Half of a sealed drum float for a pool cleaner. It closes onto the other half and shuts in a steel washer that trims the lift. Datum: the joint is Z 0, Z points outward along the drum's axis; mm.
- Other half: 75 across. Two ring-shaped lips reach 1.5 past Z 0 into this part, each 1.15 thick: one with an inner radius of 35.1, one of 3.86.
- Washer: 23 inside, 50 outside, sold 7 to 9 thick, centred on Z 0. It must not rattle far or hold the joint open, and must stay dry.
- Arm: a leg whose inner face is at Z 24.5. Its pin, 5 across, comes in along the axis to Z 12 and has a spring barb, 6.4 across, that ends at Z 14.75. The drum turns on it, in open water.
- The joint must stay tight in chlorinated water and sun.
- 50,000 a year.

The pin is wet and the washer must be dry, so the pin needs a passage of its own. An open tube, 12 mm outside, runs through the middle and joins its fellow at the joint. That makes two seams, at rim and tube, and each has a rebate 1.6 mm deep for the other half's lip and its cement.

In the end wall the pin's hole is 5.3 mm. At Z 15 it widens to 7.4 mm, and the barb opens behind that step.

Four ribs, 1.4 mm thick, hold the washer. They fit its 23 mm hole and stop it 4.6 mm from the joint. With the same on the other side it has 9.2 mm, so even a 9 mm washer cannot keep the seams apart.

The lid is 23 mm deep, which leaves 1.5 mm to the arm's leg, and has 2.4 mm walls and a rounded edge. ASA takes solvent cement and sun. It is injection moulded and parted at the rim.

The part in CadQuery (millimetres):

```python
"""Float lid. The half with the rebates."""

import math
import cadquery as cq

DRAFT = 0.6
LEAD_IN = 0.6
LAP = 1.2
COLLAR_THROAT = 15
FLOAT_R, FLOAT_HALF, FLOAT_EDGE_R = 37.5, 23, 7
FLOAT_WALL, FLOAT_LIP_H, FLOAT_BORE_D, FLOAT_TUBE_D = 2.4, 1.5, 7.4, 12
TRIM_BORE = 23
TRIM_T = 8
TRIM_PLAY = 0.6  # each side, for the washer is sold 7 to 9 thick and must not hold the seams open
TRIM_RIBS, TRIM_RIB_T, TRIM_RIB_R = 4, 1.4, 16
PIN_HOLE_D = 5.3


def tan(degrees):
    return math.tan(math.radians(degrees))


SLOPE = tan(DRAFT)


def outline(points):
    """A sketch through these corners; a third number rounds that corner."""
    corners = [p[:2] for p in points]
    sketch = cq.Sketch().polygon([*corners, corners[0]])
    for x, y, radius in (p for p in points if len(p) == 3):
        sketch = sketch.reset().vertices(cq.selectors.NearestToPointSelector((x, y, 0))).fillet(radius)
    return sketch.reset()


def turned(points):
    """An outline of radii and heights, revolved about Z."""
    return cq.Workplane("XZ").placeSketch(outline(points)).revolve(360, (0, 0, 0), (0, 1, 0))


def taper(half, z0, z1, draft=DRAFT):
    """A slab across Y that is 2 x half wide at z0 and narrows by the draft toward z1."""
    far = half - abs(z1 - z0) * tan(draft)
    return (
        cq.Workplane("YZ")
        .polyline([(-half, z0), (half, z0), (far, z1), (-far, z1)])
        .close()
        .extrude(200, both=True)
    )


def trim_rib():
    root, seat, top = FLOAT_TUBE_D / 2 - 0.5, TRIM_BORE / 2 - 0.1, FLOAT_HALF - FLOAT_WALL + 0.5
    step = TRIM_T / 2 + TRIM_PLAY
    return (
        cq.Workplane("XZ")
        .polyline([(root, 1), (seat - LEAD_IN, 1), (seat - 0.05, 1 + LEAD_IN), (seat, step),
                   (TRIM_RIB_R, step), (TRIM_RIB_R + 2, top), (root, top)])
        .close()
        .extrude(100, both=True)
        .intersect(taper(TRIM_RIB_T / 2, top, 0))
    )


lap = [(0, FLOAT_LIP_H + 0.1), (LAP - 0.1, FLOAT_LIP_H + 0.1), (LAP, 0)]

hole, bore, tube, inside = PIN_HOLE_D / 2, FLOAT_BORE_D / 2, FLOAT_TUBE_D / 2, FLOAT_HALF - FLOAT_WALL
rim, axle = ([(r + out, z) for out, z in lap] for r in (FLOAT_R - FLOAT_WALL, bore + COLLAR_THROAT * SLOPE))
shell = turned([*rim, (FLOAT_R - 0.3, 0), (FLOAT_R, 0.5), (FLOAT_R - 0.5, FLOAT_HALF - 0.6, FLOAT_EDGE_R), (hole + 1.3, FLOAT_HALF), (hole + 0.08, FLOAT_HALF - 1.2),
                (hole, COLLAR_THROAT), (bore, COLLAR_THROAT), *axle, (tube, 0), (tube + inside * SLOPE, inside, 1),
                (FLOAT_R - FLOAT_WALL - 0.5, inside - 0.6, FLOAT_EDGE_R - FLOAT_WALL)])
# stepped ribs centre the trim weight and shut it in between the halves
rib = trim_rib()
for i in range(TRIM_RIBS):
    shell = shell.union(rib.rotate((0, 0, 0), (0, 0, 1), i * 360 / TRIM_RIBS))

result = shell
```
